We need the cover of an outdoor robot's body. It hinges at the front, latches at the rear and doubles as the equipment deck.

Datum: middle of the body's underside; y rearward, z up, mm.

- Body sides: outer faces x ±177.5. Their top edge is at z 171 from y −54 to 146, and falls straight to z 108 at y −222 and z 110 at y 222.
- End walls: outer faces y ±225, tops at z 105 front, 107 rear. The rear one has two notches for the keepers' nuts, 26 wide about x ±145 and down to z 94.
- Hinge: 4.5 thick when folded, on the front wall, pin at z 90; M3 screws at x 0 and ±150, z 95.5.
- Latch keepers on the rear: M3 screws at z 98.5, 7.5 either side of x ±145.
- Deck: flat, at least 300 × 180, carrying 89 N.
- Tyres' inner faces at x ±194. Nothing above z 200.
- Light rain must run off and stay out. 40 a year.

A deck that keeps rain out wants a skirt all round, and at 40 a year that means folding rather than forming. I laser-cut 2 mm 5052, fold the skirts and then two cross creases, and weld the corners and mitres shut.

The top is at z 173 and lies on the body's sides. Between the creases it is 210 mm long, and the lid is 363 mm wide, so the deck has room to spare. The creases run from side to side and stiffen the flat under its load. From them the lid slopes down at about 20° and 39°, 2 mm clear of the sides, so only the flat bears.

The skirts are 19 mm deep at the ends and 20 mm at the sides. They reach z 90 at the ends, which laps the walls by 15 and 17 mm, but by only 4 mm at the rear wall's two notches. Rain that runs off the skirt would have to climb those 4 mm to get in. The side skirts stand 2 mm off the body and over 12 mm from the tyres. Three 3.4 mm holes take the hinge's screws, and four 4.2 mm holes take clinch nuts for the keepers.

The part in build123d (millimetres):

```python
"""Lid, as folded, with its seams open for the welds.

z = 0 is the flat's outer face, 173 above the brief's datum; x and y are the brief's.
TOP_H, SKIRT_H and LATCH_H count from the body's underside.
"""

from functools import cache
from math import atan, cos, radians, sin, tan
from build123d import *

TUB_W = 355
TUB_L = 450  # over the body's end walls, centred on the datum
TOP_H = 173
SIDE_X = TUB_W / 2
END_Y = TUB_L / 2
SHEET = 2
SHEET_BEND = 2
RISE = 64
SKIRT = 19
SIDE_SKIRT = 20
FRONT_CREASE, REAR_CREASE = -60, 150
HINGE_GAP = 4.5  # the folded hinge lies between wall and skirt
REAR_GAP = 2  # the rear slope ends as high as the front one
SIDE_GAP = 2
SEAM = 0.5  # half the gap of a welded mitre
CORNER_GAP = 0.3  # each skirt stops so far short of the other's inner face: a root of 0.4 for the outside corner weld
CORNER_R = SHEET + CORNER_GAP  # as dressed
LID_X = SIDE_X + SIDE_GAP + SHEET
LID_FRONT = -END_Y - HINGE_GAP - SHEET
LID_REAR = END_Y + REAR_GAP + SHEET
FRONT_SLOPE = atan(RISE / (FRONT_CREASE - LID_FRONT))
REAR_SLOPE = atan(RISE / (LID_REAR - REAR_CREASE))
SKIRT_H = TOP_H - RISE - SKIRT
LID_SCREWS, LID_SCREW_UP = (-150, 0, 150), 5.5
LATCH_X, LATCH_H = 145, 73
KEEPER_SCREWS, KEEPER_UP = (-7.5, 7.5), 25.5  # up from the latch's pin at LATCH_H; at full lift the latch's wire loop stays under the screws' heads
M3_HOLE = 3.4
M3_CLINCH = 4.2
SIDES = (-1, 1)
KEEPER_NUTS = [(sx * LATCH_X + x, LATCH_H - TOP_H + KEEPER_UP) for sx in SIDES for x in KEEPER_SCREWS]


def outline(points, plane=Plane.XZ):
    """A sketch through points (u, v), or (u, v, radius) where the corner is round."""
    with BuildSketch() as sketch:
        Polygon(*[p[:2] for p in points], align=None)
        for u, v, radius in (p for p in points if len(p) == 3):
            fillet(sketch.vertices().sort_by_distance((u, v, 0))[0], radius)
    return plane * sketch.sketch


def across(x):
    """The side view's plane at x."""
    return Plane.YZ.offset(x)


def crease_y(inset, z):
    """Where the two slopes, moved in by inset, reach the height z."""
    return (FRONT_CREASE + (z + inset / cos(FRONT_SLOPE)) / tan(FRONT_SLOPE),
            REAR_CREASE - (z + inset / cos(REAR_SLOPE)) / tan(REAR_SLOPE))


def roof(front, rear, inset, gap=0):
    """The four corners of the lid's top line between two ends, moved in by inset, the slopes by gap more."""
    first, second = crease_y(inset + gap, -inset)
    return [(front, -inset - (first - front) * tan(FRONT_SLOPE)), (first, -inset),
            (second, -inset), (rear, -inset - (rear - second) * tan(REAR_SLOPE))]


def lid_block(inset):
    """The lid's shape, filled, inset from its outer face; its bends are round, and its upright corners sharp."""
    front, rear, low = LID_FRONT + inset, LID_REAR - inset, -RISE - 2 * SKIRT
    with BuildPart() as block:
        extrude(outline([(rear, low), (front, low), *roof(front, rear, inset)], Plane.YZ), LID_X - inset, both=True)
        fillet([e for e in block.edges() if e.bounding_box().min.Z > low + 1], SHEET_BEND + SHEET - inset)
    return block.part


@cache
def lid_shell():
    """The lid after welding and dressing."""
    edge, low = -RISE - SKIRT, -RISE - 3 * SKIRT
    front, rear = crease_y(SIDE_SKIRT, edge)
    with BuildPart() as shell:
        add(lid_block(0))
        fillet(shell.edges().filter_by(Axis.Z), CORNER_R)
        add(lid_block(SHEET), mode=Mode.SUBTRACT)
        extrude(outline([(-TUB_L, low), (-TUB_L, edge), *roof(front, rear, SIDE_SKIRT), (TUB_L, edge), (TUB_L, low)], Plane.YZ),
                TUB_W, both=True, mode=Mode.SUBTRACT)
    return shell.part


def bend_centres():
    """The axes of the lid's four cross bends, front to rear, each with the slopes of the faces before and after it."""
    inset = SHEET + SHEET_BEND
    slopes = [radians(90), FRONT_SLOPE, 0, -REAR_SLOPE, radians(-90)]
    return list(zip(roof(LID_FRONT + inset, LID_REAR - inset, inset), slopes, slopes[1:]))


def lid_seam(bend, side):
    """The room that the blank leaves open at one end of a cross bend: the relief, and below it the skirts' mitre or their corner joint."""
    centre, before, after = bend_centres()[bend]
    way = lambda slope: Vector(cos(slope), sin(slope))
    out = lambda slope: Vector(-sin(slope), cos(slope))
    reach, tangent = 1.5 * SIDE_SKIRT, LID_X - SHEET - SHEET_BEND
    a, b = Vector(centre) - way(before) * SEAM, Vector(centre) + way(after) * SEAM
    first, last = a + out(before) * reach / 2, b + out(after) * reach / 2
    if bend in (1, 2):
        down = -out((before + after) / 2) * reach
        cuts = [(tangent - SHEET / 2, [a + down, a, first, last, b, b + down])]
    else:
        end, top, far, slope = (-1, b, last, after) if bend == 0 else (1, a, first, before)
        root = top - out(slope) * SEAM  # from here the side skirt runs on past the relief, to its tip
        tip = root + way(slope) * (centre[0] + end * (SHEET_BEND - CORNER_GAP) - root.X) / cos(slope)
        down, beyond = Vector(0, -reach), Vector(end * reach / 2, 0)
        cuts = [(tangent - SEAM, [a, first, last, b]),
                (LID_X - CORNER_R, [far, root, tip, tip + down, tip + down + beyond, far + beyond])]
    with BuildPart() as seam:
        for start, corners in cuts:
            extrude(outline([(p.X, p.Y) for p in corners], across(side * start)), SKIRT, dir=(side, 0, 0))
    return seam.part


with BuildPart() as lid:
    add(lid_shell())
    add([lid_seam(bend, side) for bend in range(4) for side in SIDES], mode=Mode.SUBTRACT)
    with BuildSketch(Plane.XZ):
        with Locations(*[(x, SKIRT_H - TOP_H + LID_SCREW_UP) for x in LID_SCREWS]):
            Circle(M3_HOLE / 2)
    extrude(amount=TUB_L, mode=Mode.SUBTRACT)
    with BuildSketch(Plane.XZ):
        with Locations(*KEEPER_NUTS):
            Circle(M3_CLINCH / 2)
    extrude(amount=-TUB_L, mode=Mode.SUBTRACT)

result = lid.part
```
